An 8 kg camera tilts on this shaft, hung wholly to one side of its bearings. Datum is the gear face nearest the bearings, z running outward, away from the camera.

From the camera outward, the shaft meets these, all with 35 mm bores:
- the cradle's aluminium swing arm, z = -26 to -11, which must stay fixed to the shaft
- the gear, -6 to 0, which it centres; the gear drives the arm through screws of its own
- ball bearings at 1 to 6 and 58 to 63
- a clamp collar, 64 to 79, backed up by a retaining ring DIN 471 35 x 1.5

On the camera side there is room for 5 mm beyond the arm. The camera's weight acts at z = -156 and doubles when the boom stops. Weight at the boom's end counts. Outdoor use; 100 a year.

The shaft only bends, since the gear drives the arm directly. At the first bearing the moment is 157 N × 0.1595 m = 25 N m. A steel tube of 35 over 28 mm has 2,485 mm³, so the stress is 10 MPa. The 28 mm bore takes out 64% of a solid bar's weight and only 41% of its strength.

I turn it in S355 and plate it against damp. Most of its length is 34.97 mm, a slip fit for gear, bearings and collar. Over the 15 mm inside the swing arm it grows to 35.06 mm for a press fit. It enters from the camera side, so the slimmer part passes the arm's bore first. A square step up to the thicker part, 0.03 mm too large for the bore on each side, would shave the aluminium and loosen the fit. So the shaft grows over a taper, from 34.97 mm at z = -11 to 35.06 mm at z = -12, which leaves 14 mm at the full press. A flange, 38.5 mm across and 3 mm thick, ends the pressing and stops the arm working off towards the camera.

At the far end a 33 mm groove, 1.6 mm wide, starts 0.4 mm beyond the collar. If the clamp slips, the ring holds it.

CAD program (CadQuery, mm):

```python
"""Medium tilt shaft. Pressed into the swing arm up to its flange."""

import cadquery as cq

EDGE = 0.5
SLIP = 0.03  # play of a slip fit, taken off the shaft
HEAVY_PRESS = 0.06  # interference of a press fit
PRESS_LEAD = 1  # length of the taper that leads the press seat into the arm's bore
SHAFT_D, SHAFT_BORE = 35, 28
FLANGE_D, FLANGE_T = 38.5, 3
WASHER_T = 1
RING_GROOVE_D = 33
RING_GROOVE_W = 1.6
RING_MARGIN = 3
COLLAR_T = 15
GEAR_T = 6
GEAR_SPACER_T = 5
LINK_FACE = GEAR_T + GEAR_SPACER_T  # from the gear's face to the driven link
PROFILE_T = 15
MEDIUM_HOUSING_L = 62
MEDIUM_TILT_STICK = 5
MEDIUM_TILT_END = 2 * WASHER_T + MEDIUM_HOUSING_L + COLLAR_T + MEDIUM_TILT_STICK

flange = -LINK_FACE - PROFILE_T
part = (
    cq.Workplane("XZ")
    .polyline(
        [
            (SHAFT_BORE / 2, flange - FLANGE_T),
            (FLANGE_D / 2, flange - FLANGE_T),
            (FLANGE_D / 2, flange),
            ((SHAFT_D + HEAVY_PRESS) / 2, flange),
            ((SHAFT_D + HEAVY_PRESS) / 2, -LINK_FACE - PRESS_LEAD),
            ((SHAFT_D - SLIP) / 2, -LINK_FACE),
            ((SHAFT_D - SLIP) / 2, MEDIUM_TILT_END),
            (SHAFT_BORE / 2, MEDIUM_TILT_END),
        ]
    )
    .close()
    .revolve(360, (0, 0, 0), (0, 1, 0))
    .faces("<Z or >Z")
    .edges("%CIRCLE")
    .chamfer(EDGE)
)
ring_groove = (
    cq.Workplane("XY", origin=(0, 0, MEDIUM_TILT_END - RING_MARGIN))
    .circle(SHAFT_D)
    .circle(RING_GROOVE_D / 2)
    .extrude(-RING_GROOVE_W)
)

result = part.cut(ring_groove)
```
